Job: hold a 10.3 x 38 mm fuse and tilt it out of its contacts by one finger. Datum: pole's middle, rail's face (front negative), underside; mm.
- Pivot: 4 mm posts from both sides at y -49, z 22.5, ending 2.8 from the middle. Like posts at y -56.2, z 34.5 stop it at 60 degrees. It must stay open there.
- Shut, the fuse's axis is at y -33, from z 15.8 up. It slides out lengthwise when open.
- Jaws grip the fuse's sides at z 16.3 to 21.5 and 48.8 to 54.
- Housing: inside x ±7.8, under a hood of 38.4 radius about the pivot, which ends at y -53.3. Its cheeks, the side walls, end at y -58.55, where the front shuts on them; below z 22.5 they curve back on a 9.55 radius about the pivot, so that the front can swing. A notch in them for the link goes back to y -55.2, from z 39.3 to 47.6 at its mouth and from 41 to 47.6 at its back. A fixed bead of 1.5 radius at y -15.1, z 27 can hold it shut.
- Front: may reach y -60, z 18.75 to 63.25; 17.8 pitch.
- A 2.5 mm pin, 8 deep, at y -57.8, z 44.2 links the next carrier.
- Finger force: about 10 N each.
- No finger may reach the live caps while it opens.
- 400,000 a year.

The carrier touches both live caps and also works as a spring, so I mould it in PA6-GF30 V0, parted down the middle with slides for the bore and the front.

The 10.6 mm bore leaves the fuse 0.15 mm all round. At the lower jaw the cradle is only 7 mm wide, and the upper cap stands free above it, so the leaves can reach both caps. The sleeve between them ends on a 27.3 mm arc, which passes under the upper jaw.

The front plate is 1.4 mm thick and 17.6 mm wide, 0.2 mm from its neighbour. Behind its top is a 3.8 mm deep finger pocket. A 1.4 mm fin guards the upper cap and leaves room to pinch it once it is out.

A 1.5 mm arm lifts 1 mm over the bead. Over 15 mm its strain is 1%. A thinner tongue, free in a window of the web, snaps over the stop posts and holds the carrier open.

CAD program (CadQuery, mm):

```python
"""Carrier."""

from math import asin, atan2, copysign, cos, degrees, radians, sin, tan
import cadquery as cq

POLE, HEIGHT, NOSE_HEIGHT = 17.8, 82, 44.5  # modular device, DIN 43880
FRONT = -60
WALL = 1.3
SIDE = 1.1
DRAFT = 0.5
HALF, MID = POLE / 2, HEIGHT / 2
INNER = HALF - SIDE
NOSE_LOW, NOSE_TOP = MID - NOSE_HEIGHT / 2, MID + NOSE_HEIGHT / 2
GRIP_Y = -53.3
FUSE_D = 10.3
FUSE_Y, FUSE_Z = -33, 15.8
PIVOT_Y = -49
PIVOT_Z = 22.5
POST_D = 4
PLATE, GRIP_DEPTH = 1.4, 3.8
LINK_Y, LINK_Z, LINK_D, LINK_SLOT = -57.8, 44.2, 2.5, 4
LINK_LENGTH = 16
LINK_PRESS = 0.02
WIDE, SLEEVE, NARROW, WEB = INNER - 0.25, 6.7, 3.5, 0.7  # half widths
BULKHEAD_Y, STOP_R, SLEEVE_Z, SLEEVE_R = -40.2, 14, 24, 27.3
DECK_Z, CRADLE_TOP = 43.5, 45  # the upper cap stands free above them
FIN_R = 37.8
ARM_Y = -16.7
ARM_T = 1.5
KNEE_Z = 41.5
NUB_Z = 25
NUB_HEIGHT = 1.5
NUB_R = 0.6
NUB_LEAD = 30
STAY_Y, STAY_Z, STAY_T, STAY_R, STAY_LEAN = -55.3, 39.2, 1.2, 0.8, 15  # a tongue whose nose lifts 0.6 over the stop posts
PLATE_BACK, PLATE_HALF = FRONT + PLATE, HALF - 0.1
PLATE_OUTLINE = [(FRONT, NOSE_LOW, 0.6), (PLATE_BACK, NOSE_LOW), (PLATE_BACK, NOSE_TOP), (FRONT, NOSE_TOP, 1)]


def polar(r, angle):
    """The (y, z) at r from the pivot, angle degrees behind the upright."""
    return PIVOT_Y + r * sin(radians(angle)), PIVOT_Z + r * cos(radians(angle))


def angle_at(r, y):
    """The angle at which that circle about the pivot reaches y."""
    return degrees(asin((y - PIVOT_Y) / r))


def box(y0, y1, z0, z1):
    return [(y0, z0), (y1, z0), (y1, z1), (y0, z1)]


def corners(points, x, inset=0):
    """The corners at x of a counterclockwise side outline through (y, z) or (y, z, corner radius), its sides moved in by inset.

    Each is the start, middle, end and centre of its arc and the angle it turns, 0 if sharp.
    """
    spots = [cq.Vector(x, p[0], p[1]) for p in points]
    found = []
    for k, (spot, point) in enumerate(zip(spots, points)):
        a = (spot - spots[k - 1]).normalized()
        b = (spots[(k + 1) % len(spots)] - spot).normalized()
        turn = atan2(a.cross(b).x, a.dot(b))
        inward = cq.Vector(1, 0, 0).cross(a + b) * (1 / (1 + a.dot(b)))
        corner = spot + inward * inset
        if point[2:]:
            r = point[2] - copysign(inset, turn)
            leg = r * tan(abs(turn) / 2)
            centre = spot + inward * copysign(point[2], turn)
            middle = centre + (corner - centre).normalized() * r
            found.append((corner - a * leg, middle, corner + b * leg, centre, turn))
        else:
            found.append((corner, corner, corner, corner, 0))
    return found


def drafted(outline, x0, x1, angle=DRAFT):
    """A side outline, true at x0, drawn to x1 and narrowing by the draft."""
    near = corners(outline, x0)
    far = corners(outline, x1, abs(x1 - x0) * tan(radians(angle)))
    rims, faces = ([], []), []
    for k, (p, q) in enumerate(zip(near, far)):
        if (p[0] - near[k - 1][2]).Length > 1e-6:
            side = [near[k - 1][2], p[0], q[0], far[k - 1][2]]
            faces.append(cq.Face.makeFromWires(cq.Wire.makePolygon(side, close=True)))
            rims[0].append(cq.Edge.makeLine(side[0], side[1]))
            rims[1].append(cq.Edge.makeLine(side[3], side[2]))
        turn = p[4]
        if turn:
            section = cq.Face.makeFromWires(cq.Wire.makePolygon([p[3], p[0], q[0], q[3]], close=True))
            axis = cq.Vector(copysign(1, turn), 0, 0)
            wedge = cq.Solid.revolve(section, degrees(abs(turn)), p[3], p[3] + axis)
            faces += [f for f in wedge.Faces() if f.geomType() != "PLANE"]
            for rim, corner in zip(rims, (p, q)):
                rim.append(cq.Edge.makeThreePointArc(*corner[:3]))
    faces += [cq.Face.makeFromWires(cq.Wire.assembleEdges(rim)) for rim in rims]
    return cq.Workplane(obj=cq.Solid.makeSolid(cq.Shell.makeShell(faces)))


def pivot_disc(r, half):
    """A drafted disc about the pivot, from the pole's middle."""
    return cq.Workplane("YZ").moveTo(PIVOT_Y, PIVOT_Z).circle(r).extrude(half, taper=DRAFT)


def both_sides(outline, half, start=0, r=0):
    """The same, drawn both ways from the pole's middle, and kept within r of the pivot."""
    side = drafted(outline, half, start) if start else drafted(outline, 0, half)
    if r:
        side = side.intersect(pivot_disc(r, half))
    return side.mirror("YZ", union=True)


STOP_ANGLE = angle_at(STOP_R, BULKHEAD_Y - POST_D / 2)  # where the stop post meets the open carrier's bulkhead


def carrier_top_openings(reach=1):
    """Finger pocket and the cartridge's bore, carried on upward by reach."""
    bore, top, floor = FUSE_D / 2 + 0.15, NOSE_TOP + reach, NOSE_TOP - GRIP_DEPTH
    grip = drafted([(PLATE_BACK + 0.2, floor), (GRIP_Y + 2.5, floor), (GRIP_Y + 3, top), (PLATE_BACK, top), (PLATE_BACK, NOSE_TOP)],
                   -WIDE - 0.1, WIDE + 0.1, 0)
    cone = cq.Solid.makeCone(bore, bore + (top - FUSE_Z) * tan(radians(DRAFT)), top - FUSE_Z, pnt=cq.Vector(0, FUSE_Y, FUSE_Z))
    return grip.union(cq.Workplane(obj=cone))


def link_holes(centre):
    """Blind holes for a link pin, from both sides."""
    hole = cq.Workplane("YZ", origin=(HALF, 0, 0)).moveTo(*centre).circle((LINK_D - LINK_PRESS) / 2).extrude(-(LINK_LENGTH / 2 + 0.3))
    return hole.mirror("YZ", union=True)


eye, wall, rail = PIVOT_Z - NOSE_LOW, BULKHEAD_Y + WALL, FUSE_Y + 6.8
floor, lip, inside = NOSE_LOW + 1.9, NOSE_TOP - GRIP_DEPTH, PLATE_BACK + 0.1
frame = [(PLATE_BACK - 0.3, NOSE_LOW + 0.05), (PIVOT_Y, NOSE_LOW + 0.05), (PIVOT_Y + 2.6, floor), (wall, floor), (wall, DECK_Z),
         (inside, DECK_Z), (inside, lip - WALL), (GRIP_Y + 2, lip - WALL), (GRIP_Y + 2, lip + 0.2), (PLATE_BACK - 0.3, lip + 0.2)]
pocket = [(PLATE_BACK + 0.05, NOSE_LOW + WALL), (PIVOT_Y, NOSE_LOW + WALL), (PIVOT_Y + 2, floor + WALL),
          (BULKHEAD_Y, floor + WALL, 0.6), (BULKHEAD_Y, DECK_Z - WALL, 0.6), (PLATE_BACK + 0.05, DECK_Z - WALL)]
fin = box(PLATE_BACK - 0.2, FUSE_Y - 5, DECK_Z - 0.5, PIVOT_Z + FIN_R + 1)
cradle = [(FUSE_Y - 6.4, FUSE_Z - SIDE, 0.8), (rail, FUSE_Z - SIDE, 0.8), (rail, CRADLE_TOP), (FUSE_Y - 6.4, CRADLE_TOP)]
sleeve = box(wall - 0.5, rail + 0.1, SLEEVE_Z, DECK_Z - 0.1)
boss = [(FRONT + 0.5, LINK_Z - 5.1), (LINK_Y + 2.4, LINK_Z - 3.05, 1.4), (LINK_Y + 2.4, LINK_Z + 3.2, 1.4), (FRONT + 0.5, LINK_Z + 3.2)]
front, tip = ARM_Y - ARM_T, NUB_Z - (NUB_HEIGHT + 0.2) / tan(radians(NUB_LEAD))
arm = [(rail - 0.5, CRADLE_TOP - 0.2), (rail - 0.5, CRADLE_TOP - 0.2 - ARM_T), (front, KNEE_Z - 1, 0.8), (front, tip), (ARM_Y - 0.2, tip),
       (ARM_Y + NUB_HEIGHT, NUB_Z, NUB_R), (ARM_Y, NUB_Z + NUB_HEIGHT), (ARM_Y, KNEE_Z, 1.5)]
y, z = (post + (POST_D / 2 + STAY_R) * way(radians(-STAY_LEAN)) for post, way in zip(polar(STOP_R, STOP_ANGLE), (sin, cos)))
stay = [(PLATE_BACK - 0.2, STAY_Z), (y - STAY_R, STAY_Z, 0.6), (y - STAY_R, z - STAY_R, STAY_R), (y + STAY_R, z - STAY_R, STAY_R),
        (y + STAY_R, STAY_Z + STAY_T, STAY_T), (PLATE_BACK - 0.2, STAY_Z + STAY_T)]
mouths = (
    cq.Workplane("YZ", origin=(HALF, 0, 0))
    .center(LINK_Y, LINK_Z)
    .slot2D(LINK_SLOT, LINK_D + 0.1, 90)
    .extrude(-2.5)
    .mirror("YZ", union=True)
)

result = (
    both_sides(frame, WIDE)
    .cut(both_sides(pocket, WIDE, WEB))
    .cut(drafted(box(STAY_Y, BULKHEAD_Y - 0.5, STAY_Z - 4, DECK_Z - WALL - 0.3), -WALL, WALL, 0))
    .union(both_sides(stay, WIDE - 0.1))  # free in that window of the web, it holds the carrier open
    .union(pivot_disc(eye, WIDE).mirror("YZ", union=True))
    .union(both_sides(cradle, NARROW))
    .union(both_sides(sleeve, SLEEVE, r=SLEEVE_R))
    .union(both_sides(fin, WEB, r=FIN_R))  # between the cheeks it bars a finger from the cap; out of them it leaves room to pinch it
    .union(both_sides(arm, NARROW - 0.1))  # shield over the upper jaw when open, and under it the detent arm
    .union(both_sides([(rail - 0.5, 33), (front + 0.5, KNEE_Z - 0.5), (rail - 0.5, CRADLE_TOP - 1)], WEB))  # the shield's gusset
    .union(drafted(PLATE_OUTLINE, -PLATE_HALF, PLATE_HALF, 0))
    .union(both_sides(boss, PLATE_HALF))  # flush with the housing's sides
    .cut(carrier_top_openings())
    .cut(cq.Workplane("YZ").moveTo(PIVOT_Y, PIVOT_Z).circle(POST_D / 2 + 0.15).extrude(HALF, both=True))
    .cut(link_holes((LINK_Y, LINK_Z)))
    .cut(mouths)  # their oblong mouths
)
```
